A robot's turning shoulder needs its lower gearbox closed from below. Measure depths down from the joint face; the origin is the turning axis.

The cover holds a tapered bearing's outer ring, 190 × 32, at depth 0 to 32, a 1 mm shim under it, then a 170 × 12 shaft seal on a 135 mm axle. A 47 × 14 roller bearing sits at (−135.4, 54.7). The frame's rim, 21 mm wide, will be tapped M8 to your pattern.

It must also stop the rotation. A 22 mm pin stands in the base at 200 mm radius. It reaches up to depth 19, pivots at depth 117 and tilts 15° either way. We want contact one degree past half a turn, at 6.8 kN.

Tilting puts 14 kN sideways on the large bearing. Fixed parts below start at depth 55 within 110 mm radius, and at 32 beyond 150 mm. Oil must drain here. A V-ring on the axle, 155 mm across, runs against your cover at depth 48. Two cable clips hang under the plate on M6 screws, at 150 mm radius and at 24° and −60°. A 6 mm pin at (−156, 160) marks the zero position and reaches down to depth 29. Yearly need: 1,500.

Fourteen kilonewtons on a ring only partly inside the plate calls for a stiff collar. The cover is a 14 mm plate in ductile iron with a collar of 108 mm radius hanging to depth 52. About 12 mm of iron surrounds the bearing seat.

It is sand-cast with the joint face up and cores for the bores, then screwed down through its own holes and milled from both sides. Fourteen M8 screws hold the rim, and two 8 mm dowels keep both bearing seats in line with the frame.

The stop is a cast lug, 36 mm radially by 16 mm, reaching depth 30. It overlaps the pin by 11 mm and clears the fixed parts by 2 mm. At 6.8 kN on its lower edge, 16 mm from the plate, its root bends at about 70 MPa. A blow at full speed is still to be tested. The drain is an M12 thread in a spot-faced seat.

The model, in CadQuery:

```python
"""Gear cover 1. The turning axis is z, upward; the joint face lies at z = 187, so a depth d is at z = 187 - d."""

import math
import cadquery as cq


def polar(radius, angle, centre=(0, 0)):
    return centre[0] + radius * math.cos(math.radians(angle)), centre[1] + radius * math.sin(math.radians(angle))


DRAFT = math.tan(math.radians(1.5))
N7 = 0.01
LEAD_IN, LEAD_ANGLE = 0.6, 30  # on the radius of a bore's mouth
LEAD_DEPTH = LEAD_IN / math.tan(math.radians(LEAD_ANGLE))
SHIM = 1
IDLER_1 = polar(146, 158)
STOP_LUG = [(-185, -5, 3), (-185, 5, 3), (-215, 5, 3), (-215, -5, 3)]
STOP_LUG_FOOT = 157
SYNC_MARK_AT = (-156, 160)
FRAME_FOOT = 187
FRAME_PARTING = -39
TURNTABLE = [(0, 0, 160), (93, FRAME_PARTING, 68), (0, 0, 160), (*IDLER_1, 108), (-176, 66, 70), (-150, FRAME_PARTING, 100), (-178, -56, 70)]
COVER_1_SCREWS = [*[polar(149, a) for a in (-105, -75, -45, -15, 15, 45, 75)], (-55, 150), (-135, 152), (-208, 117), (-236, 50), (-238, -20), (-222, -95), (-135, -125)]
COVER_1_DOWELS = [polar(149, 60), (-90, -134)]
DRAIN_1 = (-150, -70)
CLIP_ANGLES = (24, -60)


def rim(z, circles, grow=0):
    """The wire round an outline, grown outward."""
    circles = [(u, v, r + grow) for u, v, r in circles]
    pairs = list(zip(circles, circles[1:] + circles[:1]))
    normals = [math.degrees(math.atan2(b[1] - a[1], b[0] - a[0]) - math.acos((a[2] - b[2]) / math.dist(a[:2], b[:2]))) for a, b in pairs]
    wire = cq.Workplane("XY", origin=(0, 0, z)).moveTo(*polar(circles[0][2], normals[-1], circles[0]))
    for (a, b), before, after in zip(pairs, normals[-1:] + normals, normals):
        sweep = (after - before) % 360
        wire = wire.threePointArc(polar(a[2], before + sweep / 2, a), polar(a[2], after, a))
        wire = wire.lineTo(*polar(b[2], after, b))
    return wire.close().val()


def mound(foot, top):
    """A cast body between two wires."""
    return cq.Workplane(obj=cq.Solid.makeLoft([foot, top], True))


def boss(centre, radius, foot, top):
    """A round drafted body, downward from its foot."""
    height = foot - top
    return cq.Workplane(obj=cq.Solid.makeCone(radius, radius - height * DRAFT, height, cq.Vector(*centre, foot), cq.Vector(0, 0, -1)))


def spun(origin, points):
    """A section (radius, height) revolved about the vertical through the origin."""
    return cq.Workplane("XZ", origin=origin).polyline(points).close().revolve(360, (0, 0, 0), (0, 1, 0))


def bores(z, points, diameter, height):
    return cq.Workplane("XY", origin=(0, 0, z)).pushPoints(points).circle(diameter / 2).extrude(height)


turntable = mound(rim(FRAME_FOOT, TURNTABLE, -1), rim(173, TURNTABLE, -1 - 14 * DRAFT)).faces("<Z").edges().fillet(2)
stop_lug = mound(rim(180, STOP_LUG, 0.6), rim(STOP_LUG_FOOT, STOP_LUG)).faces("<Z").edges().fillet(1)

body = (
    turntable
    .union(boss((0, 0), 108, 180, 135))
    .union(boss(IDLER_1, 32, 180, 163).faces("<Z").edges().fillet(4))
    .union(stop_lug)
    .union(boss(SYNC_MARK_AT, 9, FRAME_FOOT, 164).faces("<Z").edges().fillet(2))
)

axle_seat = spun((0, 0, FRAME_FOOT), [
    (0, 0), (95 + LEAD_IN, 0), (95, -LEAD_DEPTH), (95, -32 - SHIM),
    (85 + LEAD_IN, -32 - SHIM), (85, -32 - SHIM - LEAD_DEPTH), (85, -45),
    (69.5, -45), (69.5, -48), (0, -48)])

idler_radius = (47 - N7) / 2
idler_seat = spun((*IDLER_1, FRAME_FOOT), [
    (0, 0), (idler_radius + LEAD_IN, 0), (idler_radius, -LEAD_DEPTH), (idler_radius, -14),
    (17, -14), (17, -16), (0, -16)])

zero_pin = spun((*SYNC_MARK_AT, 164), [
    (0, 0), (3, 0), (3, 8), (2.9, 8), (2.9, 9), (0, 9 + 2.9 * math.tan(math.radians(20)))])

result = (
    body
    .cut(axle_seat)
    .cut(idler_seat)
    .cut(bores(FRAME_FOOT, COVER_1_DOWELS, 8, -14))  # dowel holes
    .cut(bores(173, [polar(150, angle) for angle in CLIP_ANGLES], 6, 14))  # lead clip screws
    .cut(bores(175, [DRAIN_1], 22, -3))  # drain face
    .cut(bores(175, [DRAIN_1], 12, 12))  # drain
    .cut(bores(135, [(0, 0)], 180, 4))  # V-ring recess
    .cut(zero_pin)
    .cut(bores(179, COVER_1_SCREWS, 26, -6))  # screw seats
    .cut(bores(FRAME_FOOT, COVER_1_SCREWS, 9, -14))  # screws
)
```
